Every belt end in a laser cutter's two long axes runs on a short shaft, and one common block must hold that shaft, six per machine and 1800 a year. From the block's seat and the shaft's axis: the axis is 52.5 up, and two tapped M6 holes in the beam lie 31 to each side. Two 6001 bearings, 12 x 28 x 8, sit side by side with a 5.8 spacer between their outer rings, closed by a plate with four M4 screws on a 32 square. The belt drives its axis with up to 320 N, and at the idler end both strands can carry that: it then pulls the block with 640 N, 25 from the block's middle. It must be tensioned by moving the block about 3 either way; on two blocks a drive belt also pulls 127 N the opposite way, 34 out on the plate's side. A 16 mm rubber buffer strikes its flank 34 up, and that flank must be 22 from the axis. Beside two of the blocks a guide rail ends 42 from the shaft's axis, on the belt's side; its near edge lies 10.5 from the block's middle, toward the plate.

The belt pulls outside both bearings, so they must share one true bore. I mill the block from 6061 and bore both seats in one set-up, from one side: 28 in diameter and 22 deep, ending at a 2 mm lip with a 24 opening. Bearings and spacer take 21.8 of that depth.

The body is 44 wide, which puts its flanks at 22 for the buffer and leaves 8 beside the bore. It is 24 thick and 74 high. Four M4 holes for the closing plate stand clear of the bore in the corners.

The foot is 80 x 10, with two slots that let the block slide 3 either way for tension. At the two guide rails a square-cornered foot would meet the rail's end after 2, which is 1 short, so both corners of the foot on the plate's side have a 4 mm chamfer, seen from above. Slid the full 3, the foot then clears the rail by about 1. Tipping is small: 640 N × 52.5 mm is 34 N m, which loads the far screw with about 470 N. Anodising protects it from fume.

The model, in CadQuery:

```python
"""Bearing block."""

import cadquery as cq

BEARING = (12, 28, 8)
BEARING_LIP = 2
LEAD_IN = 0.5
HOUSING, HOUSING_FOOT, HOUSING_SLOTS, SHAFT_Z = (44, 24, 74), (80, 10), 62, 52.5  # bearing block
CAP_HOLES = 32
CAP_BORE = 24
TENSION = 6  # travel that the tensioning slots give, end to end
FOOT_CHAMFER = 4  # on the foot's corners toward the plate, which slide past a guide rail's end
SIDES = (-1, 1)
CLEAR = {3: 3.4, 4: 4.5, 5: 5.5, 6: 6.6}  # clearance holes
PITCH = {3: 0.5, 4: 0.7, 5: 0.8, 6: 1, 8: 1.25, 12: 1.75, 16: 2}


def tap(part, plane, d, points, depth):
    """Blind tapped holes into the face at plane: the thread, and the core drill's run beyond it."""
    part = part.copyWorkplane(plane).pushPoints(points).hole(d, depth)
    return part.copyWorkplane(plane).pushPoints(points).hole(d - PITCH[d], depth + 3 * PITCH[d])


BLOCK_OUTLINE = [(HOUSING_FOOT[0] / 2, 0), (HOUSING_FOOT[0] / 2, HOUSING_FOOT[1]), (HOUSING[0] / 2, HOUSING_FOOT[1]), (HOUSING[0] / 2, HOUSING[2])]
BLOCK_OUTLINE += [(-x, z) for x, z in BLOCK_OUTLINE[::-1]]


def make_bearing_block():
    bearing_face = cq.Workplane("ZX", origin=(0, HOUSING[1] / 2, SHAFT_Z))
    part = (
        cq.Workplane("XZ")
        .polyline(BLOCK_OUTLINE)
        .close()
        .extrude(HOUSING[1] / 2, both=True)
        .edges("|Y and >Z")
        .fillet(3)
        .edges("(<X or >X) and |Z and >Y")
        .chamfer(FOOT_CHAMFER)
    )
    part = (
        part.copyWorkplane(bearing_face)
        .cboreHole(CAP_BORE, BEARING[1], HOUSING[1] - BEARING_LIP)
        .faces(">Y")
        .edges(cq.selectors.RadiusNthSelector(-1))
        .chamfer(LEAD_IN)
    )
    holes = [(a * CAP_HOLES / 2, b * CAP_HOLES / 2) for a in SIDES for b in SIDES]
    part = tap(part, bearing_face, 4, holes, 9)
    return (
        part.copyWorkplane(cq.Workplane("XY"))
        .pushPoints([(s * HOUSING_SLOTS / 2, 0) for s in SIDES])
        .slot2D(TENSION + CLEAR[6], CLEAR[6])
        .cutBlind(HOUSING_FOOT[1])
    )


result = make_bearing_block()
```
